Operators watch a robot through these doors and open them many times a shift. Each closes half of a double opening. Datum is the lower end of the line where the two halves meet: the post is at x = 680 mm, and rails lie at z = 0 and 1,050 mm. Three hinges turn about the post's edge, at z = 177, 525 and 873, with M6 screws 20 mm from that edge and 30 mm apart. Steel plates for 20 N magnets go at x = 55, z = 12 and 1,038; a switch's actuator at x = 185, z = 1,038. All three have M4 threads 40 mm apart. A tube handle has M8 threads 710 mm apart. The door must also stop a thrown 3 kg pack. Dry hall; 96 a year.

A pane that people look through and that may be struck should be polycarbonate, which gives without shattering. A single 6 mm sheet, routed with its film on, needs no frame round it. Whether the sheet survives a thrown 3 kg pack has still to be tested. Two 20 N magnets alone would let the door swing open. At the door's middle they hold 40 x 625 / 341 = 73 N, and a pack at only 1 m/s, stopped in 10 mm, pushes with 3 x 1² / (2 x 0.01) = 150 N. So the door has a latch: one lever outside drives two 10 mm steel rods, on the inner face at x = 130, 10 mm deep into holes in both rails. A 16 mm hole at z = 525 takes the bush of its spindle, and two M4 screws, 30 mm apart, hold a guide for each rod 25 mm from the rail. A rod of mild steel bends there at 235 x 98 / 25 = 920 N, so at the door's middle the two hold 2 x 920 x 550 / 341 = 2,970 N, enough for that pack at 4.4 m/s. In a corner at the meeting line one rod takes nearly all, and holds 920 x 550 / 680 = 740 N, enough for 2.2 m/s; a faster throw belongs in the sheet's test, which must strike that corner too, with the door hung and latched. The lever points to the post, clear of the handle. The rails' designer is asked for an 11 mm hole, 12 mm deep, in each rail at x = 130, its middle 11 mm behind the door's outer face. A spring pushes the rods home each time the door shuts, their ends slanted to ride over the rails: the switch senses the door and not the rods, so with a latch left open the robot would run behind two magnets.

It measures 675.5 x 1,044 mm, with 3 mm to post and rails and 1.5 mm to the meeting line, and weighs 5.1 kg. With its handle and about 1 kg of latch it hangs on the outer hinges with about 6.7 x 9.81 x 0.39 / 0.70 = 37 N sideways, little for M6 screws in 6.6 mm holes.

The handle stands upright at x = 105, its holes at z = 90 and 800, so short and tall people can both grip it. From there, once the lever has drawn the rods in, two magnets let go at 40 x 625 / 575 = 43 N. Corners are rounded by 3 mm.

The model, in build123d:

```python
"""Clear door, lying flat: x runs from the meeting line to the post, y is the height above the floor (the brief's z + 950), and z is the thickness."""

from build123d import *

SIDES = (-1, 1)
CUT = Mode.SUBTRACT
CLEAR = {3: 3.4, 4: 4.5, 5: 5.5, 6: 6.6, 8: 9, 10: 11}  # ISO 273 medium
GLAZING = 6
CELL = 40  # grid of the profile
POST = 2 * CELL
HALF = 760  # half the cell's width and length
OPENING = HALF - POST  # middle to the posts
DECK = 870
TOP = 2080
WAIST = DECK + POST
LINTEL = TOP - POST
GAP = 3  # round doors and panels
HINGE_HOLES = 30
CLEAR_HINGES = [(WAIST + LINTEL) / 2 + k * 348 for k in (-1, 0, 1)]
HANDLE_Y = 105
HANDLE_LOW = 1040
HANDLE_SPAN = 710
STRIKE_Y = 55
STRIKE_Z = 12
STRIKE_HOLES = 40
SWITCH_Y = 185
LATCH_Y = 130  # the latch's spindle and both its rods
LATCH_HOLE = 16  # for the spindle's bush
GUIDE_Z = 25  # from each rail to the guide of its rod
GUIDE_HOLES = 30


def rod(d, z0, z1, at=((0, 0),), mode=Mode.ADD):
    with Locations(*[(p[0], p[1], (z0 + z1) / 2) for p in at]):
        Cylinder(d / 2, abs(z1 - z0), mode=mode)


def bore(d, z0, z1, at=((0, 0),)):
    rod(d, z0, z1, at, CUT)


def block(x0, x1, y0, y1, z0, z1, r=0, mode=Mode.ADD):
    """A block between two corners, its upright edges rounded by r."""
    with BuildSketch(Plane.XY.offset(min(z0, z1)), mode=Mode.PRIVATE) as plan:
        with Locations(((x0 + x1) / 2, (y0 + y1) / 2)):
            RectangleRounded(abs(x1 - x0), abs(y1 - y0), r) if r else Rectangle(abs(x1 - x0), abs(y1 - y0))
    extrude(plan.sketch, abs(z1 - z0), mode=mode)


def door_blank(low, high, thick, hinges):
    block(GAP / 2, OPENING - GAP, low + GAP, high - GAP, 0, thick, 3)
    bore(CLEAR[6], 0, thick, [(OPENING - CELL / 2, z + s * HINGE_HOLES / 2) for z in hinges for s in SIDES])
    bore(CLEAR[4], 0, thick, [(STRIKE_Y + s * STRIKE_HOLES / 2, z) for z in (low + STRIKE_Z, high - STRIKE_Z) for s in SIDES])


with BuildPart() as door:
    door_blank(WAIST, LINTEL, GLAZING, CLEAR_HINGES)
    bore(CLEAR[8], 0, GLAZING, [(HANDLE_Y, HANDLE_LOW), (HANDLE_Y, HANDLE_LOW + HANDLE_SPAN)])
    bore(CLEAR[4], 0, GLAZING, [(SWITCH_Y + s * STRIKE_HOLES / 2, LINTEL - STRIKE_Z) for s in SIDES])
    bore(LATCH_HOLE, 0, GLAZING, [(LATCH_Y, (WAIST + LINTEL) / 2)])
    bore(CLEAR[4], 0, GLAZING, [(LATCH_Y + s * GUIDE_HOLES / 2, z) for z in (WAIST + GUIDE_Z, LINTEL - GUIDE_Z) for s in SIDES])

result = door.part
```
